Two cheeks form the housing of a 5 t hook block. They hang on the sheave's pin and carry the hook below.

Datum: the sheave's centre in the joint plane between the cheeks; depth is measured from that plane, heights downward. The sheave is 242 across and 34 wide, with an 11 mm rope whose two ends leave upward. Its hub and bearings end at depth 24. The pin is Ø40, kept by circlips at depth 54. The hook's shank, Ø35, lies in the joint plane, and its thrust bearing, Ø62, rests 175 below the centre; bearing and nut together stand 51 high.

Rated load is 49 kN, and tests reach 125%. The rope must not leave its groove when slack. People guide the block by hand, so nothing may snag. 600 cheeks a year.

A round pocket, a pin boss and half a bearing seat in one piece call for a casting. Ductile iron stands knocks that would crack grey iron. The cheek is symmetrical, so one sand-casting pattern makes both sides.

The sheave's pocket is 246 mm across at its floor, 2 to 3 mm clear of the rim, so a slack 11 mm rope can't slip out below. The ropes leave through a passage 250 mm wide, which begins at the sheave's centre. If it were open through both sides from 50 below the centre, nothing would hold a slack rope in its groove there, and a hand on the block could be drawn in between rope and cheek. Now a wall of at least 9 mm stands outside each rope, with less than the rope's 11 mm between wall and rim.

The sheave still stands 81 mm bare above the cheeks. A guard for it is asked of the hook block's designer, and the block must not go into service without it: a band of 3 mm sheet, 56 mm wide and 4 mm clear of the rim, with four lugs folded inward onto the cheeks' tops. Each rope crosses it aslant and needs a slot 20 mm wide that runs 50 mm up the sheet from its foot. For the lugs, each cheek's top has two M6 holes at depth 42, 105 mm to either side of the middle. The guard reaches 7 mm above the rim and so lifts the paddle of the hoist's upper limit switch sooner than the bare sheave would; the hoist's designer must allow for that.
 A boss rises to depth 24 and meets the bearing's inner ring, while the pocket's floor at 28 clears the turning hub. The pin bears on 40 × 30 mm: 24,500/1,200 = 20 N/mm².

The foot has half of an Ø62 seat with 15 mm of iron under it and half of an Ø35.5 hole for the shank. Two M12 bolts beside the seat, 45 mm from the middle, clamp the cheeks; their heads sink into the casting. At 50 mm, their Ø28 counterbores would leave only 1.4 mm of iron toward the outside, which a knock would break to a sharp edge. At 45 mm over 5 mm stays there, and 7 mm between bolt hole and bearing seat. Outside, it is crowned for hands, and rounded at the top and above the foot. Cast sharp, the edges where the side walls meet crown, top and foot would hurt a guiding hand, so the pattern rounds them by 3 mm. The model leaves this radius out, so a note on the casting's drawing must give it before the pattern is made. Walls have 1.2° of draft, pockets 2°.

The model, in CadQuery:

```python
"""Block cheek.

x is the depth from the joint plane. z points up from the underside of the hook, so the sheave's centre is at z = 415.
"""

from math import cos, radians, sin, tan
import cadquery as cq

SHEAVE_RIM_D = 242
RIB_R = 3
HOOK_HOLE_D = 35.5
BLOCK_FOOT_Z, BLOCK_TOP_Z, BLOCK_R, BLOCK_T = 225, 455, 140, 66
SHEAVE_Z = 415
THRUST_Z = 240
BLOCK_POCKET_T = 28
PASSAGE_W = 250
BLOCK_BOSS_D = 73
BLOCK_BOSS_AT = 24
NUT_ROOM_L = 59
BLOCK_BOLT_Y, BLOCK_BOLT_Z, BLOCK_BOLT_SEAT, SHEAVE_PIN_D, PIN_SEAT = 45, 265, 26, 40, 54
GUARD_HOLE_X, GUARD_HOLE_Y, GUARD_HOLE_D, GUARD_HOLE_L = 42, 105, 5, 18  # drilled for M6, tapped 14 deep
BEARINGS = {51207: (35, 62, 18)}
DRAFT = 1.2
POCKET_DRAFT = 2
CAST_R = 4
SIDES = (1, -1)


def polar(radius, angle, centre=(0, 0)):
    return centre[0] + radius * cos(radians(angle)), centre[1] + radius * sin(radians(angle))


def cast_boss(d, foot, top):
    """With draft and a fillet, from a wall at x = foot."""
    root = d / 2 + (foot - top) * tan(radians(POCKET_DRAFT))
    section = (
        cq.Sketch()
        .polygon([(top, 0), (foot + 1, 0), (foot + 1, root + CAST_R), (foot, root + CAST_R),
                  (foot, root), (top, d / 2), (top, 0)])
        .vertices(cq.NearestToPointSelector((foot, root, 0)))
        .fillet(CAST_R)
    )
    return (
        cq.Workplane("XY", origin=(0, 0, SHEAVE_Z))
        .placeSketch(section)
        .revolve(360, (0, 0, 0), (1, 0, 0))
    )


def cheek_outside():
    """Its edges are sharp here; the pattern rounds them by 3 mm."""
    shoulder = polar(BLOCK_R, -38, (0, SHEAVE_Z))
    y, z = shoulder[0] + 18, shoulder[1] + 30
    shell = (
        cq.Sketch()
        .push([(0, SHEAVE_Z)])
        .circle(BLOCK_R)
        .reset()
        .polygon([(44, BLOCK_FOOT_Z), (y, z), (-y, z), (-44, BLOCK_FOOT_Z), (44, BLOCK_FOOT_Z)])
        .push([(0, BLOCK_TOP_Z + BLOCK_R)])
        .rect(3 * BLOCK_R, 2 * BLOCK_R, mode="s")
        .reset()
        .clean()
    )
    side = (
        cq.Workplane("XZ", origin=(0, BLOCK_R + 1, 0))
        .polyline([(0, BLOCK_FOOT_Z - 1), (29.5, BLOCK_FOOT_Z - 1), (BLOCK_T, BLOCK_FOOT_Z + 70),
                   (BLOCK_T, BLOCK_TOP_Z + 1), (0, BLOCK_TOP_Z + 1)])
        .close()
        .extrude(2 * (BLOCK_R + 1))
        .edges(cq.NearestToPointSelector((BLOCK_T, 0, BLOCK_FOOT_Z + 70)))
        .fillet(60)
        .edges(cq.NearestToPointSelector((BLOCK_T, 0, BLOCK_TOP_Z + 1)))
        .fillet(18)
    )
    crown = (
        cq.Workplane("XY", origin=(0, 0, SHEAVE_Z))
        .polyline([(BLOCK_T + 1, 70), (BLOCK_T + 1, 220), (BLOCK_T - 36, 220)])
        .close()
        .revolve(360, (0, 0, 0), (1, 0, 0))
    )
    return (
        cq.Workplane("YZ")
        .placeSketch(shell)
        .extrude(BLOCK_T, taper=DRAFT)
        .intersect(side)
        .cut(crown)  # crowned outside
    )


def cheek_casting():
    """Parted at the joint face."""
    pocket_d = SHEAVE_RIM_D + 4 + 2 * (BLOCK_POCKET_T + 4) * tan(radians(POCKET_DRAFT))  # keeps the rope in its groove
    pocket = (
        cq.Workplane("YZ", origin=(-4, 0, SHEAVE_Z))
        .circle(pocket_d / 2)
        .extrude(BLOCK_POCKET_T + 4, taper=POCKET_DRAFT)
        .faces(">X")
        .edges()
        .fillet(RIB_R)
    )
    passage = (
        cq.Workplane("YZ", origin=(-4, 0, SHEAVE_Z + 50))
        .rect(PASSAGE_W, 100)  # from the sheave's centre upward; a wall stays outside each rope
        .extrude(BLOCK_POCKET_T + 4, taper=POCKET_DRAFT)
        .faces(">X")
        .edges("|Z")
        .fillet(RIB_R)
    )
    return (
        cheek_outside()
        .cut(pocket)
        .cut(passage)
        .union(cast_boss(BLOCK_BOSS_D, BLOCK_POCKET_T, BLOCK_BOSS_AT))
    )


def cheek_holes():
    """Diameter, the seat's diameter and its height over the joint face, and the places."""
    return [(SHEAVE_PIN_D, 60, PIN_SEAT, [(0, SHEAVE_Z)]),
            (13.5, 28, BLOCK_BOLT_SEAT, [(s * BLOCK_BOLT_Y, BLOCK_BOLT_Z) for s in SIDES])]


hook_hole = (
    cq.Workplane("XY", origin=(0, 0, BLOCK_FOOT_Z))
    .circle(HOOK_HOLE_D / 2)
    .extrude(THRUST_Z - BLOCK_FOOT_Z)
)
nut_room = (
    cq.Workplane("XY", origin=(0, 0, THRUST_Z))
    .circle(BEARINGS[51207][1] / 2)
    .extrude(NUT_ROOM_L)
)

guard_holes = (
    cq.Workplane("XY", origin=(0, 0, BLOCK_TOP_Z))
    .pushPoints([(GUARD_HOLE_X, s * GUARD_HOLE_Y) for s in SIDES])
    .circle(GUARD_HOLE_D / 2)
    .extrude(-GUARD_HOLE_L)
)

part = cheek_casting().cut(hook_hole).cut(nut_room).cut(guard_holes)
for d, seat_d, seat, places in cheek_holes():
    part = (
        part.copyWorkplane(cq.Workplane("YZ", origin=(BLOCK_T, 0, 0)))
        .pushPoints(places)
        .cboreHole(d, seat_d, BLOCK_T - seat)
    )

result = part
```
